Close the outer end of a robot's left equipment pod; 30 a year. Datum: ground under the drive axle, x left, y rearward, z up.

Two posts face outward at x = 639, y = −201 and 295, with M5 nuts at z = 558 and 741. The floor's edge is at x = 639, its underside at z = 533. Its front lip, with its face at y = −288.5, ends at x = 600 and z = 690.

The hinged lid leans with the body, in axes v (back) and w (up) pitched 7 degrees about y −326, z 588. Its front is at v = 30 and its top at w = 370 at the outer edge, x = 652, rising 8 degrees inward. Its front corner has a 118 mm radius. The rear falls away from v = 722. The lid is 2 mm thick.

Two magnets of 15 N, 60 × 10 mm, hold the lid and need a seat 7 mm under it, at about v = 200 and 450. The shut lid rests on them with about 30 N. Rain and splashes come from outside, and the gap at the front, z 650 to 753, must be closed.

The load is the pull of two 15 N magnets, the lid's 30 N and weather. All 30 N on one magnet, 10 mm in from the wall, bend the 60 mm of ledge under it with 300 N mm, which is 7.5 N/mm², so 2 mm 5052 sheet is enough. It is laser-cut, folded and powder coated.

The lower part lies flat on the posts at x = 639 and takes four M5 screws. At z = 769 the sheet steps 12 mm inward. That gives the lid 23 mm of overhang against rain at the top, where a flat wall would leave 11, and the two folds stiffen the sheet across its width.

The top edge follows the lid's lean and its rounded front. Along it a 16 mm ledge is folded inward at 82 degrees, so that it lies parallel to the lid and 7 mm under it. The ledge runs from v = 160 to 650, room for both magnets. On the front edge a 50 mm flange turns inward over z 650 to 753 to close the gap. It ends at x = 587 and laps the floor's lip by 13 mm. A 36 mm flange would end at x = 601, 1 mm short of the lip and 13.5 mm in front of it, and slanting splashes would get past. With the lap, a splash from the front can pass through those 13.5 mm only if it slants outward by more than 44 degrees. At the flange's lower edge, z = 650, they stay open to splashes that rise from below. Two more M4 points are closed with screws.

CAD program (build123d, mm):

```python
"""Left pod wall."""

import math
from functools import cache
from build123d import *

PITCH = 7
FRONT = (-326, 588)
SHEET, PLATE = 2, 3
BEND_R = {2: 2, 3: 4, 4: 5, 5: 6.5, 6: 8}  # inner radius for each thickness
FLOOR_Z = 536
FLOOR_X = 639
POD_X, POD_FALL, POD_W, POD_V, POD_R = (280, 652), 8, 370, 30, 118
POD_WALL_X, POD_STEP, POD_STEP_Z = FLOOR_X, 12, 769
POST_Y = (-201, 295)
POST_HOLES = (22, 205)
POD_WALL_SCREWS = [(-133, 600), (-51, 562)]  # y, z of two fixing points that screws close
POD_RETURN_Y, POD_RETURN_Z, POD_RETURN = -300, (650, 753), 50  # a flange on the wall's front edge closes the gap to the floor's lip, and laps it by 13
MAGNET, STRIKE_T = (60, 10, 6), 1
CATCH_GAP = MAGNET[2] + STRIKE_T
POD_LEDGE = (160, 650)
CLEAR = {3: 3.4, 4: 4.5, 5: 5.5, 6: 6.6, 8: 9, 10: 11, 12: 13.5}
CLINCH_HOLE = {4: 5.4, 5: 6.4, 6: 8.7}
BODY = Pos(0, *FRONT) * Rot(PITCH, 0, 0)
X, Y, Z = Vector(1, 0, 0), Vector(0, 1, 0), Vector(0, 0, 1)
W = Plane(BODY).z_dir
UP = (Align.CENTER, Align.CENTER, Align.MIN)


def tilt(v, w):
    """y, z of a point of the leaning body."""
    p = (BODY * Pos(0, v, w)).position
    return p.Y, p.Z


def way(degrees):
    return Vector(math.cos(math.radians(degrees)), math.sin(math.radians(degrees)))


def outline(points):
    """A face through corners (x, y) or (x, y, radius)."""
    spots, runs = [Vector(*p[:2]) for p in points], []
    for k, b in enumerate(spots):
        radius = points[k][2] if len(points[k]) > 2 else 0
        u, v = (spots[k - 1] - b).normalized(), (spots[(k + 1) % len(spots)] - b).normalized()
        if radius:
            half = math.radians(u.get_angle(v)) / 2
            reach = radius / math.tan(half)
            runs.append((b + u * reach, b + (u + v).normalized() * (radius / math.sin(half) - radius), b + v * reach))
        else:
            runs.append((b,))
    edges = []
    for run, after in zip(runs, runs[1:] + runs[:1]):
        if len(run) == 3:
            edges.append(Edge.make_three_point_arc(*run))
        if (after[0] - run[-1]).length > 1e-6:
            edges.append(Edge.make_line(run[-1], after[0]))
    face = Face(Wire(edges))
    return face if face.normal_at().Z > 0 else -face


def bent(points, t):
    """The section of a sheet that lies to the left of the points. A third number is the inner radius of that bend, if it is not the usual one."""
    spots = [Vector(*p[:2]) for p in points]
    lefts = [Z.cross((b - a).normalized()) for a, b in zip(spots, spots[1:])]
    near, far = [], []
    for k, p in enumerate(spots):
        a, b = lefts[max(k - 1, 0)], lefts[min(k, len(lefts) - 1)]
        q, turn = p + (a + b) * (t / (1 + a.dot(b))), a.cross(b).Z
        r = points[k][2] if len(points[k]) > 2 else BEND_R.get(t)
        radii = (0, 0) if abs(turn) < 1e-9 else (r + t, r) if turn > 0 else (r, r + t)
        near.append((p.X, p.Y, radii[0]))
        far.append((q.X, q.Y, radii[1]))
    return outline(near + far[::-1])


def across(x):
    """The plane at x, with y and z as its axes."""
    return Plane.YZ.offset(x)


def facing(y):
    """The plane at y, with x and z as its axes; it looks forward."""
    return Plane.XZ.offset(-y)


def pad(plane, face, amount, mode=Mode.ADD):
    extrude(plane * face, amount=amount, dir=plane.z_dir, mode=mode)


def holes(plane, points, d, depth):
    """Holes from the plane along its normal."""
    with Locations(*[plane.location * Pos(*p) for p in points]):
        Cylinder(d / 2, depth, align=UP, mode=Mode.SUBTRACT)


def flange(a, b, out, up, t, leg, angle=90, r=None, round_off=(3, 3)):
    """Bends a leg up from the sheet's edge a-b, which lies in the face on the inside of the bend. Gives the leg's inner face: x from a to b, y along the leg."""
    a, b, r = Vector(a), Vector(b), r or t
    hinge = Axis(a + up * r, out.cross(up))
    revolve(Face(Wire.make_polygon([a, b, b - up * t, a - up * t])), hinge, angle)
    lean = way(angle)
    along, normal, wide = out * lean.X + up * lean.Y, up * lean.X - out * lean.Y, (b - a).length
    plane = Plane(a + up * r - normal * r, x_dir=b - a, z_dir=(b - a).cross(along))
    extrude(plane * outline([(0, 0), (wide, 0), (wide, leg, round_off[1]), (0, leg, round_off[0])]), amount=t, dir=-normal)
    return plane


LEDGE_X = POD_WALL_X - POD_STEP
POD_WALL_TOP = POD_W + ((POD_X[1] - LEDGE_X + SHEET) * way(POD_FALL).Y - 3 * SHEET - CATCH_GAP) / way(POD_FALL).X  # so that its ledge lies one catch under the lid


def pod_wall(side):
    """The dark end wall with its step, in the product's x, y, z."""
    x, top, front, (low, high) = POD_WALL_X, POD_WALL_TOP, POD_RETURN_Y, POD_RETURN_Z
    edge = [(-252, FLOOR_Z - PLATE, 5), (352, FLOOR_Z - PLATE, 5), (352, 755), (410, 755), (410, 800), tilt(766, 150), tilt(766, 235), (*tilt(718, top), 80), (*tilt(POD_V + 6, top), POD_R - 2), tilt(POD_V + 6, 215), (front - 4, 790), (front - 4, high + 4), (front, high + 4), (front, low), (-252, low)]
    with BuildPart() as wall:
        pad(facing(500), bent([(x + SHEET, 500), (x + SHEET, POD_STEP_Z), (x + SHEET - POD_STEP, POD_STEP_Z + POD_STEP), (x + SHEET - POD_STEP, 1100)], SHEET), 900)
        pad(across(x - 30), outline(edge), 60, Mode.INTERSECT)
        flange(*[(LEDGE_X, *tilt(v, top)) for v in POD_LEDGE], W, -X, SHEET, 16, 90 - POD_FALL)
        flange((x, front, low), (x, front, high), -Y, -X, SHEET, POD_RETURN)
        holes(across(x), [(y, FLOOR_Z + z) for y in POST_Y for z in POST_HOLES], CLEAR[5], SHEET)
        holes(across(x), POD_WALL_SCREWS, CLINCH_HOLE[4], SHEET)
        if side < 0:
            mirror(about=Plane.YZ, mode=Mode.REPLACE)
    return wall.part


@cache
def make_left_pod_wall():
    return pod_wall(1)


result = make_left_pod_wall()
```
